In a drone's battery, this conductor joins four parallel cells to the next four in series. The pack gives 73 A at most and about 23 A in hover.

Sizes in mm from the middle of the pack's length, midway between the two rows:
- Cells: 21.2 diameter, at x ±11.2 and y 11.2, 33.6, 56 and 78.4. The strip is welded to the middle of each end face. One row has its positive ends here; the can's rim round them is negative, and the cells come sleeved, with an insulating ring over it.
- The cell holder ends at y 90.1. A 1 mm sense lead is soldered on beyond it.
- Neighbouring conductors, at other voltages, have edges at x 25.6 and at y −4.2. Keep 5 clear.
- A 0.2 sleeve is shrunk over the whole pack.

Quantity: 360 a year.

Current crosses from one row to the other, so the strip's length is its conducting width. At 81.2 mm long and 0.3 mm thick it offers 24 mm², and 73 A makes only 3 A/mm². Copper of that thickness stays cool and is still thin enough to laser-weld to a cell. It is laser-cut flat, with no tool to pay for.

The strip is 38.4 mm wide and reaches 8 mm past each row's centre line, enough to cover the weld area. On the positive ends it also lies across the can's rim, so every insulating ring must be in place before the strip goes on: without it the strip shorts the cell. That leaves 6.4 mm to the conductor beside it and 8.4 mm to the one beyond the pack's middle.

A 4 mm wide tab runs 3.5 mm past the holder, where the sense lead can be soldered away from the cells. The corners are rounded, by 2 mm on the strip and 1 mm on the tab, so they don't cut the shrunk sleeve.

CAD program (build123d, mm):

```python
"""Wide strip."""

from build123d import *

CELL_PITCH = 22.4
ROWS = 3
COLUMNS = 8
STRIP_T, STRIP_W, STRIP_END = 0.3, 16, 7  # laser-welded copper strips
HOLDER_L = COLUMNS * CELL_PITCH + 1
SENSE_TAB = HOLDER_L / 2 + 3.5
CELLS = [((i - (ROWS - 1) / 2) * CELL_PITCH, (j - (COLUMNS - 1) / 2) * CELL_PITCH) for i in range(ROWS) for j in range(COLUMNS)]
width = STRIP_W + CELL_PITCH
start = CELL_PITCH / 2 - STRIP_END
tab_width = 4
tab_end = SENSE_TAB

end = CELLS[-1][1] + STRIP_END
with BuildPart() as strip:
    with BuildSketch():
        with Locations((0, (start + end) / 2)):
            RectangleRounded(width, end - start, 2)
        with Locations((0, (end - 5 + tab_end) / 2)):
            RectangleRounded(tab_width, tab_end - end + 5, 1)
    extrude(amount=STRIP_T)

result = strip.part
```
